This part closes the back of a servo motor and carries its rear bearing. Zero is the seam to the motor frame, positive rearward; angles run from +x, with y up.

- Frame: 80 mm square with hollowed corners; bore 76 mm. M3 tie screws pass at x ±22.4, y ±35.9.
- Bearing 15 x 35 x 11, front face at −2 mm, sliding, with a wave spring in 1.2 mm behind it.
- Stator: iron ends at −5.3 mm; its end insulator, 70.8 mm outside, runs on to the winding board.
- Winding board, a ring 70 mm wide with a 44 mm hole, up to 2.7 mm. Its screw terminals and plug stand at radii 26 to 29.5 mm, between 60° and 146°, and must be reachable from behind.
- Leads enter from the top in a row about 20 mm wide, under a cap with its own gasket.
- Encoder board: 64 mm wide, front face at 14.2 mm, three M2.5 screws on a 52 mm circle at 15°, 165° and 270°.
- Rear cover: seam at 8 mm, bore 73 mm, M3 screws at x ±35.9, y ±22.4.
- An M3 earth point is needed.
- Splash-proof seams, 1 mm O-ring cord. 2,000 a year.

A thin web, a bearing boss, posts and a window would be slow to mill from solid. At 2,000 a year a die makes them in one shot, in A380, with 1° of draft outside and 2.5° on the cores. The spigot and bearing seat are then turned in one holding, so the rotor runs true to the frame.

The web is 2.2 mm thick. The seat's boss is 41 mm outside at the web, and a lip at its rear end backs the wave spring. The spigot is 4.8 mm long: 2.7 mm of plain register enters the frame before the O-ring does. A second groove, in the rear face, seals the cover.

Once the encoder board is off, a window from 37° to 155° lays the terminals open, so a cable can be changed without soldering. The window's rim and the 1.2 mm lip that enters the cover have the cores' 2.5° too, as straight walls would drag in the die. It makes the window 0.1 mm tighter all round at the web's front, and takes 0.05 mm off each side of the lip at its end. The leads come in through a 25 x 5 mm slot in the top, with a broken edge to spare their insulation. The inner mouth, where the leads turn, needs the same 0.4 mm. It follows the round rim and steps in at the web, where the outer mouth's 45° cutter can't follow, so it is broken with a hand burr from inside after milling: at about half a minute each, 17 hours a year. The program draws only the outer break. Three posts, 6.2 mm high, hold the encoder board, and a low boss at 190° takes the earth screw.

The part in CadQuery (millimetres):

```python
"""Rear shield."""

import math
import cadquery as cq

SLIP = 0.03  # spigots, off the shaft
LEAD = 0.5  # lead-in chamfer
MOUTH = 0.3
DRAFT, CORE_DRAFT = 1, 2.5  # degrees
CAST_STOCK, CAST_R = 0.5, 0.8
M3_CLEAR = 3.4
M3_SEAT = 5.8
PITCH = {2.5: 0.45, 3: 0.5, 5: 0.8, 6: 1, 10: 1}  # the M10 is a fine thread
MOTOR_SIDE = 80
SHIELD_L = 8
LOBE_Y, LOBE_R, CHANNEL_R = 26.5, 3.5, 6.5
STATOR_D = 76
TAIL_BEARING = (15, 35, 11)
TAIL_BEARING_Z = -2
LIP_WALL = 2.3
CORD = 1
CORD_GROOVE_W = 1.3
CORD_GROOVE_DEPTH = 0.8
FACE_GROOVE_W = 1.5
TIE_X = 22.4
TIE_Y = 35.9
TIE_SEAT_Z = 3
TAIL_BOSS_D, WEB_T, WAVE_GAP, TAIL_LIP_T, TAIL_LIP_BORE = 41, 2.2, 1.2, 1.5, 26
COVER_LIP_D = 72.5
COVER_LIP_L = 1.2
COVER_LIP_WALL = 1.5
REAR_LIP_L = 4.8
REAR_CORD_D = STATOR_D - 2 * CORD  # one size of O-ring for the shield's spigot and its rear face
WINDOW_RADII, WINDOW_ANGLES, LEAD_SLOT_L, LEAD_SLOT_W, LEAD_SLOT_DEPTH, SLOT_BREAK = (21.8, 34.5), (37, 155), 25, 5, 10.5, 0.4
POST_D = 7
POST_H = 6.2
POST_PCD = 52
POST_ANGLES = (15, 165, 270)
POST_TAP_DEPTH = 5.5
EARTH_R = 29.5
EARTH_ANGLE = 190
EARTH_BOSS_H = 1.5


def polar(radius, degrees):
    return radius * math.cos(math.radians(degrees)), radius * math.sin(math.radians(degrees))


TIE_HOLES = [(sx * TIE_X, sy * TIE_Y) for sx, sy in ((1, 1), (-1, 1), (-1, -1), (1, -1))]
COVER_HOLES = [(y, x) for x, y in TIE_HOLES]
POSTS = [polar(POST_PCD / 2, a) for a in POST_ANGLES]
EARTH_AT = polar(EARTH_R, EARTH_ANGLE)


def half_section(points):
    """Points are (diameter, z), with a third number to chamfer (+) or round (-) the corner."""
    outline = cq.Wire.makePolygon([cq.Vector(p[0] / 2, p[1], 0) for p in points], close=True)
    sketch = cq.Sketch().face(outline)
    for d, z, size in (p for p in points if len(p) == 3):
        corner = sketch.vertices(cq.selectors.NearestToPointSelector((d / 2, z, 0)))
        sketch = (corner.chamfer(size) if size > 0 else corner.fillet(-size)).reset()
    return cq.Workplane("XZ").placeSketch(sketch)


def band(inner, outer, z0, z1):
    """The half section of a plain ring."""
    return [(inner, z0), (outer, z0), (outer, z1), (inner, z1)]


def drill_point(d):
    """The height of a 140 degree point."""
    return d / 2 * math.tan(math.radians(20))


def drill(body, z, places, d, depth, point=False):
    """Holes down from the face at z; a blind one can end in its drill's point."""
    tool = half_section([(0, -depth - point * drill_point(d)), (d, -depth), (d, 0), (0, 0)]).revolve()
    for x, y in places:
        body = body.cut(tool.translate((x, y, z)))
    return body


def tap_blind(body, z, places, d, depth):
    """A thread of that depth in a core hole that goes three pitches deeper."""
    body = drill(body, z, places, d, depth)
    return drill(body, z, places, d - PITCH[d], depth + 3 * PITCH[d], point=True)


def motor_outline():
    """The square with a rounded channel for the mounting screw in each corner."""
    half = MOTOR_SIDE / 2
    inside = cq.selectors.BoxSelector((1 - half, 1 - half, -1), (half - 1, half - 1, 1))
    return (
        cq.Sketch()
        .rect(MOTOR_SIDE, MOTOR_SIDE)
        .rarray(MOTOR_SIDE, MOTOR_SIDE, 2, 2)
        .rect(2 * (half - LOBE_Y), 2 * (half - LOBE_Y), mode="s")
        .reset()
        .vertices(inside)
        .fillet(CHANNEL_R)
        .reset()
        .vertices(">X or <X or >Y or <Y")
        .fillet(LOBE_R)
        .reset()
    )


def lean(height, draft=DRAFT):
    """What the draft takes off a diameter over that height."""
    return 2 * height * math.tan(math.radians(draft))


def cone(d, z0, z1):
    """The half section of a spigot or pin that is d across at z0 and narrows toward z1."""
    return [(0, z0), (d, z0), (d - lean(abs(z1 - z0)), z1), (0, z1)]


def core(d, z0, z1):
    """The same for a cast hollow, with a round corner at its floor."""
    return [(0, z0), (d, z0), (d - lean(abs(z1 - z0), CORE_DRAFT), z1, -CAST_R), (0, z1)]


def boss(d, z0, z1):
    """The same for a cast boss, which blends into the web at z0."""
    foot, sunk = d + 3 * CAST_R, z0 - math.copysign(CAST_STOCK, z1 - z0)
    return [(0, sunk), (foot, sunk), (foot, z0), (d, z0, -CAST_R), (d - lean(abs(z1 - z0), CORE_DRAFT), z1), (0, z1)]


def add_posts(body, places, d, z0, z1):
    post = half_section(boss(d, z0, z1)).revolve()
    for x, y in places:
        body = body.union(post.translate((x, y, 0)))
    return body


TAIL_SEAT_END = TAIL_BEARING_Z + TAIL_BEARING[2] + WAVE_GAP
TAIL_BOSS_END, WEB_Z = TAIL_SEAT_END + TAIL_LIP_T, SHIELD_L - WEB_T
REAR_SHIELD = [  # as turned
    (TAIL_BEARING[1], TAIL_BEARING_Z, LEAD), (TAIL_BOSS_D + 4, TAIL_BEARING_Z), (TAIL_BOSS_D + 4, -REAR_LIP_L), (STATOR_D - SLIP, -REAR_LIP_L, MOUTH),
    (STATOR_D - SLIP, 0), (1.5 * MOTOR_SIDE, 0), (1.5 * MOTOR_SIDE, SHIELD_L + POST_H), (TAIL_LIP_BORE, SHIELD_L + POST_H),
    (TAIL_LIP_BORE, TAIL_SEAT_END), (TAIL_BEARING[1], TAIL_SEAT_END)]
REAR_CORD_Z = -LEAD - CORD_GROOVE_W


def window_wedge():
    """The angle within which the winding board's terminals and plug stand."""
    first, last = WINDOW_ANGLES
    corners = [(0, 0), *[polar(MOTOR_SIDE, a) for a in (first, (first + last) / 2, last)]]
    return cq.Wire.makePolygon([cq.Vector(x, y, 0) for x, y in corners], close=True)


def lead_window():
    return (
        cq.Sketch()
        .circle(WINDOW_RADII[1])
        .circle(WINDOW_RADII[0], mode="s")
        .face(window_wedge(), mode="i")
        .vertices()
        .fillet(2)
        .reset()
    )


def rear_shield_casting():
    s = CAST_STOCK
    top = cq.Workplane("XY", origin=(0, 0, SHIELD_L))
    lip_bore, lip_end, slant = COVER_LIP_D - 2 * COVER_LIP_WALL, SHIELD_L + COVER_LIP_L, lean(COVER_LIP_L, CORE_DRAFT)
    cover_lip = [(lip_bore, SHIELD_L), (COVER_LIP_D, SHIELD_L), (COVER_LIP_D - slant, lip_end), (lip_bore + slant, lip_end)]
    casting = (
        top.placeSketch(motor_outline())
        .extrude(-SHIELD_L - s, taper=DRAFT)
        .union(half_section(cone(STATOR_D + 3 * s, 0, -REAR_LIP_L - s)).revolve())
        .cut(half_section(core(STATOR_D - 2 * LIP_WALL + s, -REAR_LIP_L - s, WEB_Z)).revolve())
        .union(half_section(boss(TAIL_BOSS_D, WEB_Z, TAIL_BEARING_Z - s)).revolve())
        .union(half_section(boss(TAIL_BOSS_D, SHIELD_L, TAIL_BOSS_END)).revolve())
        .union(half_section(cover_lip).revolve())
    )
    casting = add_posts(casting, POSTS, POST_D, SHIELD_L, SHIELD_L + POST_H)
    casting = add_posts(casting, [EARTH_AT], POST_D, SHIELD_L, SHIELD_L + EARTH_BOSS_H)
    return (
        casting
        .cut(half_section(core(TAIL_BEARING[1] - s, TAIL_BEARING_Z - s, TAIL_SEAT_END - s)).revolve())
        .cut(half_section(cone(TAIL_LIP_BORE - 2 * s, TAIL_SEAT_END - s, TAIL_BOSS_END)).revolve())
        .cut(top.placeSketch(lead_window()).extrude(-WEB_T, taper=CORE_DRAFT))
    )


shield = (
    rear_shield_casting()
    .intersect(half_section(REAR_SHIELD).revolve())
    .cut(half_section(band(STATOR_D - 2 * CORD_GROOVE_DEPTH, MOTOR_SIDE, REAR_CORD_Z, REAR_CORD_Z + CORD_GROOVE_W)).revolve())
    .cut(half_section(band(REAR_CORD_D, REAR_CORD_D + 2 * FACE_GROOVE_W, SHIELD_L - CORD_GROOVE_DEPTH, SHIELD_L)).revolve())
)
shield = drill(shield, SHIELD_L, TIE_HOLES, M3_CLEAR, SHIELD_L)
shield = drill(shield, SHIELD_L, TIE_HOLES, M3_SEAT, SHIELD_L - TIE_SEAT_Z)
shield = drill(shield, SHIELD_L, COVER_HOLES, 3, SHIELD_L)
shield = tap_blind(shield, SHIELD_L + POST_H, POSTS, 2.5, POST_TAP_DEPTH)
shield = drill(shield, SHIELD_L + EARTH_BOSS_H, [EARTH_AT], 3, EARTH_BOSS_H + WEB_T)
for flare, depth, taper in ((0, LEAD_SLOT_DEPTH, 0), (2 * SLOT_BREAK, SLOT_BREAK, 45)):  # the leads' way in from the cap, and its outer broken edge; the inner one, on a curve, is broken as much by hand
    shield = shield.cut(
        cq.Workplane("XZ", origin=(0, MOTOR_SIDE / 2, SHIELD_L / 2))
        .slot2D(LEAD_SLOT_L + flare, LEAD_SLOT_W + flare)
        .extrude(depth, taper=taper)
    )

result = shield
```
